Design the shaft of a router spindle turning at up to 18,000 rpm. Stations run rearward from its nose face.

- Nose: ER25 collet to DIN 6499, taper mouth 25 mm, shanks up to 16 mm. The M32 x 1.5 nut covers up to 15 mm.
- 31.5 mm: fixed dust cover, bored 34.4 mm, with a 0.3 mm running gap. A 30 mm spanner must fit ahead of it.
- 52 to 96 mm: two 35 x 62 x 14 bearings and a spacer, with an 11 mm long M35 x 1 nut in front.
- 141.5 to 273.5 mm: rotor core, bored 29.00 mm, between two rings bored 29.02 mm.
- 288.5 to 316.5 mm: two 25 x 47 x 12 bearings and a spacer, with a 9 mm long M25 x 1 left-hand nut behind.

The cutter loads the nose face with 500 N sideways, 300 N push or 500 N pull. Torque is 2.1 N m. Taper run-out must stay under 0.01 mm. The shaft also carries a quarter of the rotor's magnetic flux. We need 2,000 a year.

Collets wear the taper and the rotor needs magnetic steel, so I use 42CrMo4, nitrided for a hard surface. It is turned, the flats are milled, and the threads are stopped off before nitriding. Bearing seats and taper are ground afterwards, to hold the run-out.

The largest diameter is a 41 mm collar between front bearings and rotor. From there the shaft steps down both ways, so everything slides on from its own end against a shoulder. The bearing seats are 0.002 mm oversize and the rotor seat is 29.04 mm, for a shrink fit. Reliefs let the wheel reach the shoulders.

Behind the taper, a 16.5 mm bore runs to 45 mm depth and clears a 16 mm shank. The spanner flats end 2 mm ahead of the dust cover.

Side force puts 500 x 59 / 243.5 = 121 N on the rear bearings. At the 28.4 mm relief ahead of the rotor that gives 121 x 161 / 2,249 mm³ = 8.7 MPa, so bearings and stiffness set the diameters, not strength.

CAD program (CadQuery, mm):

```python
"""Shaft."""

from math import radians, tan
import cadquery as cq

ROTOR_SHRINK = 0.04
BEARING_FIT = 0.002
THREAD_RELIEF, GRIND_RELIEF = 2.5, 2
EDGE = 0.3
NECK_D = 33.8
DUST_L = 9
CAP_L = 8.5
NOSE_L = 44.5
FLANGE_L = 12
BODY_L = 213
NUT_AHEAD = 43.5  # of the dust cover
FRONT_D, FRONT_WIDTH = 35, 14  # 7007C
REAR_D, REAR_WIDTH = 25, 12  # 7005C
FRONT_SPACER_L, REAR_SPACER_L = 16, 4
FRONT_SET, REAR_SET = 2 * FRONT_WIDTH + FRONT_SPACER_L, 2 * REAR_WIDTH + REAR_SPACER_L
FRONT_LOCK_L = 11
REAR_LOCK_L = 9
CAP_SPIGOT_L = 3
SEAT_FLOOR = 3
HUB_L = 33
STACK_L = 100
STACK_Z = 52
ROTOR_BORE = 29
END_RING_L = 7
BALANCE_RIM = 8
BALANCE_L = BALANCE_RIM + END_RING_L + 1
ER = 25
COLLET_SUNK = 0.3
GAUGE_Z = 11.7
TAPER = 2 * tan(radians(8))
X_NOSE = -NOSE_L
X_CAP = X_NOSE - CAP_L
X_DUST = X_CAP - DUST_L
X_NUT = X_DUST - NUT_AHEAD
X_COLLET = X_NUT + COLLET_SUNK
X_SHAFT = X_COLLET + GAUGE_Z
X_FRONT_SET = X_NOSE + CAP_SPIGOT_L
X_BODY = FLANGE_L
X_STACK = X_BODY + STACK_Z
X_COVER = X_BODY + BODY_L
X_HUB = X_COVER - HUB_L
X_REAR_SET = X_HUB + SEAT_FLOOR
NUT_THREAD_D = 32
NECK_Z, FLATS, FLATS_END = 16, 30, 29.5
TOOL_BORE, TOOL_BORE_L = 16.5, 45
COLLAR_D, TAIL_D = 41, 28.8
TAPER_L = (ER - TOOL_BORE) / TAPER
FRONT_Z, ROTOR_Z, REAR_Z = X_FRONT_SET - X_SHAFT, X_STACK - BALANCE_L - X_SHAFT, X_REAR_SET - X_SHAFT
ROTOR_END = ROTOR_Z + STACK_L + 2 * BALANCE_L
LOCK_Z, COLLAR_Z, TAIL_Z = FRONT_Z - FRONT_LOCK_L, FRONT_Z + FRONT_SET, REAR_Z + REAR_SET
NECK_END, SHAFT_L = LOCK_Z - (FRONT_D - NECK_D) / 2, TAIL_Z + REAR_LOCK_L + 0.5
FRONT_SEAT_D, ROTOR_SEAT_D, REAR_SEAT_D = FRONT_D + BEARING_FIT, ROTOR_BORE + ROTOR_SHRINK, REAR_D + BEARING_FIT
NOSE_EDGE, TAIL_EDGE = 1, 0.7

# (diameter, z), chamfers included
outside = [
    (NUT_THREAD_D - 2 * NOSE_EDGE, 0), (NUT_THREAD_D, NOSE_EDGE), (NUT_THREAD_D, NECK_Z),
    (NECK_D - 2 * EDGE, NECK_Z), (NECK_D, NECK_Z + EDGE), (NECK_D, NECK_END),
    (FRONT_D, LOCK_Z), (FRONT_D, FRONT_Z - 1),
    (FRONT_SEAT_D, FRONT_Z), (FRONT_SEAT_D, COLLAR_Z),
    (COLLAR_D - 2 * EDGE, COLLAR_Z), (COLLAR_D, COLLAR_Z + EDGE),
    (COLLAR_D, ROTOR_Z - EDGE), (COLLAR_D - 2 * EDGE, ROTOR_Z),
    (ROTOR_SEAT_D, ROTOR_Z), (ROTOR_SEAT_D, ROTOR_END),
    (TAIL_D, ROTOR_END + 1), (TAIL_D, REAR_Z),
    (REAR_SEAT_D, REAR_Z), (REAR_SEAT_D, TAIL_Z),
    (REAR_D, TAIL_Z + 1), (REAR_D, SHAFT_L - TAIL_EDGE), (REAR_D - 2 * TAIL_EDGE, SHAFT_L),
]
bore = [(ER, 0), (TOOL_BORE, TAPER_L), (TOOL_BORE, TOOL_BORE_L), (0, TOOL_BORE_L + 3), (0, SHAFT_L)]
# (floor diameter, z, width)
grooves = [
    (NUT_THREAD_D - 2.2, NECK_Z - THREAD_RELIEF, THREAD_RELIEF),
    (FRONT_D - 1.5, FRONT_Z + 0.5 - THREAD_RELIEF, THREAD_RELIEF),
    (FRONT_D - 0.6, COLLAR_Z - GRIND_RELIEF, GRIND_RELIEF),
    (ROTOR_BORE - 0.6, ROTOR_Z, GRIND_RELIEF),
    (REAR_D - 0.6, REAR_Z, GRIND_RELIEF),
    (REAR_D - 1.5, TAIL_Z - 0.5, THREAD_RELIEF),
]

shaft = (
    cq.Workplane("XZ")
    .polyline([(d / 2, z) for d, z in outside + bore[::-1]])
    .close()
    .revolve(360, (0, 0), (0, 1))
)

for d, z, width in grooves:
    ring = cq.Workplane("XY", origin=(0, 0, z)).circle(d).circle(d / 2).extrude(width)
    shaft = shaft.cut(ring)

flats = (
    cq.Workplane("XY", origin=(0, 0, NECK_Z))
    .rarray(NECK_D, 1, 2, 1)
    .rect(NECK_D - FLATS, NECK_D)
    .extrude(FLATS_END - NECK_Z)
)

result = shaft.cut(flats)
```
